This part is the tilting hand of a robot's wrist: it holds the last motor and reducer, and carries 185 kg centred up to 500 mm ahead of the tilt axis. From the point where tilt and tool axes cross, the reducer's face lies 140 mm ahead (160 mm spigot, sixteen M8 on 184 mm), the motor's face 55 mm ahead (95 mm spigot, four M8 on 115 mm, body 100 mm square and 130 mm across its rounded corners, pointing back), and a rear cap joins 68 mm behind (144 mm spigot, four M5 on 156 mm). On the tilt axis, 98 mm to each side, sit 100 mm hubs: the driven one brings up to 3,025 N m through nine M12 on 72 mm and a 10 mm dowel, the other has six M10 on 75 mm and lets the motor's leads out; the fork is 216 mm wide inside, its stops expect a surface 104 mm off the tool axis, and 400 are needed yearly.

Five machined interfaces on two crossing axes, round a hollow body, call for a cored casting. Ductile iron holds the screw threads and keeps the hand stiff.

The rear bore is 138 mm, which clears the corners of the motor's flange by 4 mm, inside a wall of 15 mm. A cross wall 27 mm thick carries the motor, whose sealed spigot closes the hole for its shaft against the reducer's oil. In front the body grows to 208 mm across, which gives metal round the M8 threads and the surface that the stops need.

The hubs reach 105.5 mm to each side and clear the fork by 2.5 mm. Each has a seat 7.5 mm deep to centre its neighbour. On the driven side, friction under nine M12 screws holds 9 × 65 kN × 0.15 × 0.036 m = 3.2 kN m, a little over the peak, and the dowel backs it up. These threads end inside a 29 mm wall, so they don't open into the motor's room.

CAD program (CadQuery, mm):

```python
"""Tilt housing."""

import cadquery as cq

PITCH = {5: 0.8, 8: 1.25, 10: 1.5, 12: 1.75}
DRILL_POINT = 0.3     # height of a 118 degree point, in diameters
LEAD = 0.8            # chamfer at the mouth of a fit
PLAY = 0.08           # a spigot is this much under its bore
PLUG = 16
PLUG_PITCH = 1.5

MOTOR_SPIGOT = 8
MOTOR_6_SEAT = 55
HUB_SEAT = 98
HUB_TOP = 105.5
TILT_BEARING = (100, 140, 25)
TILT_BACK, TILT_RADIUS, CUP_SPIGOT = -68, 84, 144
TILT_FRONT = 140
CUP_LIP = TILT_BACK + 9


def drilled(places, d, deep, tap=0, tap_deep=0, sink=0):
    """Drilled holes with their mouths at the places; tap and tap_deep if threaded, sink the diameter of a countersink."""
    r, above = d / 2, 2
    profile = [(0, -deep - DRILL_POINT * d), (r, -deep)]
    if tap:
        profile += [(r, -tap_deep), (tap / 2, -tap_deep)]
    if sink:
        profile += [(tap / 2, (tap - sink) / 2), (sink / 2 + above, above)]
    else:
        profile += [((tap or d) / 2, above)]
    profile += [(0, above)]
    drill = cq.Workplane("XZ").polyline(profile).close().revolve(360, (0, 0), (0, 1)).val()
    return places.eachpoint(lambda loc: drill.moved(loc), True)


def tapped(places, size, grip, pitch=0, deep=0, sink=0):
    """Threads for screws that go grip deep: tapped two pitches further, drilled three more."""
    pitch = pitch or PITCH[size]
    return drilled(places, round(size - pitch, 1), deep or grip + 5 * pitch, size, grip + 2 * pitch, sink)


# Skin: the body about X and the hubs about Y
body = (
    cq.Workplane("XY")
    .polyline([(TILT_BACK, 0), (TILT_BACK, TILT_RADIUS), (-20, TILT_RADIUS), (35, 104), (TILT_FRONT, 104), (TILT_FRONT, 0)])
    .close()
    .revolve(360, (0, 0), (1, 0))
    .edges(cq.selectors.NearestToPointSelector((-20, 0, 0))).fillet(60)
    .edges(cq.selectors.NearestToPointSelector((35, 0, 0))).fillet(50)
)
hubs = (
    cq.Workplane("XY")
    .polyline([(0, -HUB_TOP), (58, -HUB_TOP), (61, 0), (58, HUB_TOP), (0, HUB_TOP)])
    .close()
    .revolve(360, (0, 0), (0, 1))
    .faces("<Y or >Y").edges().fillet(2)
)

# Rooms, with the seats of the cover, motor 6 and reducer 6
cup_r, motor_r, reducer_r = CUP_SPIGOT / 2, 95 / 2, 160 / 2
motor_floor = MOTOR_6_SEAT + MOTOR_SPIGOT + 1
rooms = (
    cq.Workplane("XY")
    .moveTo(TILT_BACK, 0)
    .lineTo(TILT_BACK, cup_r + LEAD)
    .lineTo(TILT_BACK + LEAD, cup_r)
    .lineTo(CUP_LIP + 1, cup_r)
    .lineTo(CUP_LIP + 1, 69)
    .lineTo(MOTOR_6_SEAT - 6, 69)
    .tangentArcPoint((MOTOR_6_SEAT - 4, 67), relative=False)
    .lineTo(MOTOR_6_SEAT, 67)
    .lineTo(MOTOR_6_SEAT, motor_r + LEAD)
    .lineTo(MOTOR_6_SEAT + LEAD, motor_r)
    .lineTo(motor_floor, motor_r)
    .lineTo(motor_floor, 28)
    .lineTo(82, 28)
    .lineTo(82, 69)
    .tangentArcPoint((88, 75), relative=False)
    .lineTo(103, 75)
    .lineTo(103, reducer_r)
    .lineTo(TILT_FRONT - LEAD, reducer_r)
    .lineTo(TILT_FRONT, reducer_r + LEAD)
    .lineTo(TILT_FRONT, 0)
    .close()
    .revolve(360, (0, 0), (1, 0))
)

# Hub seats and gland seat
hub_r = (TILT_BEARING[0] + PLAY) / 2
hub_seat = (
    cq.Workplane("XY")
    .polyline([(0, HUB_SEAT), (hub_r, HUB_SEAT), (hub_r, HUB_TOP - LEAD), (hub_r + LEAD, HUB_TOP), (0, HUB_TOP)])
    .close()
    .revolve(360, (0, 0), (0, 1))
)
gland_seat = cq.Workplane("XZ", origin=(0, HUB_SEAT, 0)).circle(22).extrude(HUB_SEAT - 80)

part = body.union(hubs).cut(rooms).cut(hub_seat).cut(hub_seat.mirror("XZ")).cut(gland_seat)

back = cq.Workplane("ZY", origin=(TILT_BACK, 0, 0))
motor_face = cq.Workplane("ZY", origin=(MOTOR_6_SEAT, 0, 0))
front = cq.Workplane("YZ", origin=(TILT_FRONT, 0, 0))
gear_hub = cq.Workplane("XZ", origin=(0, -HUB_SEAT, 0))
trunnion_hub = cq.Workplane("ZX", origin=(0, HUB_SEAT, 0))

holes = [
    # cover, motor 6 and reducer 6
    tapped(back.polarArray(78, 45, 360, 4), 5, 9),
    tapped(motor_face.polarArray(57.5, 45, 360, 4), 8, 13),
    tapped(front.polarArray(92, 11.25, 360, 16), 8, 15),
    # gear 5, with a reamed hole for its pin, and the trunnion
    tapped(gear_hub.polarArray(36, 54, 288, 9), 12, 16, deep=22.5),
    drilled(gear_hub.polarArray(36, 18, 360, 1), 10, 14),
    tapped(trunnion_hub.polarArray(37.5, 0, 360, 6), 10, 16),
    # grips the leads of motor 6, between two shut rooms
    tapped(cq.Workplane("ZX", origin=(0, 80, 0)), 25, 12, 1.5),
    # Each joint has one in both its links. At its zero a gauge lies flat on the two pins that are put into them
    drilled(cq.Workplane("XY", origin=(0, 0, 92)), 6, 8),
    drilled(cq.Workplane("XY", origin=(116, 0, 104)), 6, 8),
    # The plug's O-ring seals in the countersink.
    tapped(cq.Workplane("XY", origin=(92, 0, 104)), PLUG, 36, PLUG_PITCH, sink=19),
    tapped(cq.Workplane("YX", origin=(92, 0, -104)), PLUG, 36, PLUG_PITCH, sink=19),
]
for hole in holes:
    part = part.cut(hole)

result = part
```
